This cover closes the front of an upright electronics cabinet on a disinfection robot, is taken off for service, and is splashed and wiped daily; 100 a year. Distances run forward from the cabinet's back plate, sideways from the centre line and up from the floor. Two side frames, with outer faces at 178.5 mm, reach 67 mm forward between 599 and 990 mm; they have M5 nuts 31 mm forward at 908 and 977 mm, and M3 threads 59 mm forward at 718, 834 and 950 mm. A rear hood meets the cover 10 mm behind the plate, with its roof at 1,082 mm and a lip with a foam strip under the seam, on which the cover's roof rests; a panel below, 324 mm wide and 49 mm deep, ends at 594.6 mm. A light bar of 302 × 14 mm shines out at 948 mm, and work lights stand 195 mm to each side.

The cover only has to keep its shape and shed water, so it is 1.5 mm 5052 aluminium, laser-cut, bent, TIG-welded at four corners and powder-coated.

Its sides lie on the frames, which makes it 360 mm wide and leaves 15 mm to the work lights. The front stands 72 mm forward, so its inner face clears the frames by 3.5 mm. It runs from 595 to 1,082 mm, and a sloping brow, 67 mm deep and 54 mm high, leads into the roof.

At the foot a sill turns inward and laps 4 mm over the panel below, so water running down the front drips off outside. Relief cuts let the folds meet at the corners, and the seams are closed from inside with sealer. The reliefs themselves leave holes about 7 mm wide, 9 mm high at the brow and 6 mm at the foot, which sealer alone won't bridge; left open, they would let splashes in. So all four are welded shut over a copper backing bar and dressed flush before coating.

Ten side holes, 5.8 mm for M5 and 3.8 mm for M3, let the cover settle before it is tightened. The light bar has 0.3 mm of room all round in its slot.

The part in CadQuery (millimetres):

```python
"""Front cover. Its corner seams, like the hood's, are closed from inside with seam sealer. The holes of its corner reliefs are welded shut.

Forward is -y, and the front face of the cabinet's back plate lies at y = -493; x runs from the centre line and z up from the floor.
"""

import cadquery as cq

SIDES = (-1, 1)
SKIN = 1.5
PLATE = 3
SEAM = 0.4  # gap where two folded edges meet
SKIRT_FRONT = -490
CABINET_X, CABINET_FRONT, CABINET_SEAM = 180, -565, -483
CABINET_Z, BROW_Z, CABINET_TOP, BROW_Y = 595, 1028, 1082, -498
SILL_LAP = 4
COVER_SCREWS = [(-524, 977), (-524, 908)]
COVER_SMALL_SCREWS = [(-552, z) for z in (718, 834, 950)]
BACK_FACE = SKIRT_FRONT - PLATE
STRIP_L, STRIP_H, STRIP_Z = 302, 14, 948
PANEL_X = 162
PANEL_FRONT = -542

slope = cq.Vector(BROW_Y - CABINET_FRONT, CABINET_TOP - BROW_Z).normalized()  # of the brow, in y and z


def block(x0, x1, y0, y1, z0, z1):
    return (
        cq.Workplane("XY")
        .box(abs(x1 - x0), abs(y1 - y0), abs(z1 - z0))
        .translate(((x0 + x1) / 2, (y0 + y1) / 2, (z0 + z1) / 2))
    )


def profile(points, x, length):
    """A prism over points (y, z), from x on by length."""
    return cq.Workplane("YZ", origin=(x, 0, 0)).polyline(points).close().extrude(length)


def holes(d, points):
    """Tools for holes through both flanks."""
    return cq.Workplane("YZ", origin=(-CABINET_X, 0, 0)).pushPoints(points).circle(d / 2).extrude(2 * CABINET_X)


def front_body(inset):
    """The front's outside, as deep as its corner reliefs, or with inset the room inside it. Flat bevels stand for the folds' rounding."""
    x, y, back = CABINET_X - inset, CABINET_FRONT + inset, CABINET_FRONT + 6 + inset
    foot, bevel = CABINET_Z + inset, 2 * SKIN - inset
    half_turn = slope.x / (1 + slope.y)  # tangent of half the brow's bend
    brow, lead = BROW_Z - inset * half_turn, bevel * half_turn
    body = profile(
        [
            (back, foot),
            (y + bevel, foot),
            (y, foot + bevel),
            (y, brow - lead),
            (y + lead * slope.x, brow + lead * slope.y),
            (back, brow + (back - y) * slope.y / slope.x),
        ],
        -x,
        2 * x,
    )
    for s in SIDES:
        body = body.cut(
            cq.Workplane("XY", origin=(0, 0, CABINET_Z - 1))
            .polyline([(s * (x + 1), y + bevel + 1), (s * (x - bevel - 1), y - 1), (s * (x + 1), y - 1)])
            .close()
            .extrude(CABINET_TOP - CABINET_Z)
        )
    return body


def relief_welds(x, low, high):
    """They fill the reliefs' holes outside x, below low and above high, and are dressed flush with the folds."""
    return (
        front_body(0)
        .cut(front_body(SKIN))
        .cut(block(-CABINET_X, CABINET_X, CABINET_FRONT, CABINET_FRONT + 6, low, high))
        .cut(block(-x, x, CABINET_FRONT, CABINET_FRONT + 6, CABINET_Z, CABINET_TOP))
    )


inner, bend_start, bend_end = CABINET_X - SKIN, CABINET_Z + 6, BROW_Z - 5

# Top, brow, front and foot, folded from one sheet
cover = (
    profile(
        [
            (CABINET_SEAM, CABINET_TOP),
            (BROW_Y, CABINET_TOP),
            (CABINET_FRONT, BROW_Z),
            (CABINET_FRONT, CABINET_Z),
            (CABINET_SEAM, CABINET_Z),
        ],
        SEAM - inner,
        2 * (inner - SEAM),
    )
    .edges("|X and (not >Y)")
    .fillet(2 * SKIN)
    .faces("<X or >X or >Y")
    .shell(-SKIN)
    .cut(block(-CABINET_X, CABINET_X, BACK_FACE - SEAM, CABINET_SEAM + 1, CABINET_Z - 1, bend_start))
    .cut(block(SILL_LAP - PANEL_X, PANEL_X - SILL_LAP, PANEL_FRONT + SILL_LAP, BACK_FACE, CABINET_Z - 1, bend_start))
)

# Corner reliefs, square to the foot and to the brow
brow_end = cq.Vector(CABINET_FRONT, BROW_Z) + slope * 6
across = cq.Vector(-slope.y, slope.x) * 12
below, above = brow_end - across, brow_end + across
for x in (-inner + 3 - 10, inner - 3):
    cover = cover.cut(
        profile(
            [
                (CABINET_FRONT - 5, CABINET_Z - 5),
                (CABINET_FRONT + 6, CABINET_Z - 5),
                (CABINET_FRONT + 6, BROW_Z - 28),
                (below.x, below.y),
                (above.x, above.y),
                (CABINET_FRONT - 5, above.y),
            ],
            x,
            10,
        )
    )

# Flanks, folded back from the front
flanks = (
    cq.Workplane("XY", origin=(0, CABINET_FRONT, bend_start))
    .box(2 * CABINET_X, CABINET_SEAM - CABINET_FRONT, bend_end - bend_start, centered=(True, False, False))
    .edges("|Z and <Y")
    .fillet(2 * SKIN)
    .faces(">Y or <Z or >Z")
    .shell(-SKIN)
)
cover = cover.union(flanks)
for s in SIDES:
    cover = cover.union(block(s * inner, s * CABINET_X, CABINET_FRONT + 6, CABINET_SEAM, CABINET_Z, bend_start))
start = cq.Vector(CABINET_FRONT, BROW_Z) + slope * 7
for x in (-CABINET_X, inner):
    cover = cover.union(
        profile(
            [
                (start.x, bend_end),
                (CABINET_SEAM, bend_end),
                (CABINET_SEAM, CABINET_TOP),
                (BROW_Y, CABINET_TOP),
                (start.x, start.y),
            ],
            x,
            SKIN,
        )
    )
cover = cover.union(relief_welds(inner - 3, bend_start, bend_end))

# Openings for the strip and the screws
strip = (
    cq.Workplane("XZ", origin=(0, CABINET_FRONT, STRIP_Z))
    .rect(STRIP_L + 0.6, STRIP_H + 0.6)
    .extrude(-SKIN)
    .edges("|Y")
    .fillet(3)
)
cover = cover.cut(strip).cut(holes(5.8, COVER_SCREWS)).cut(holes(3.8, COVER_SMALL_SCREWS))

result = cover
```
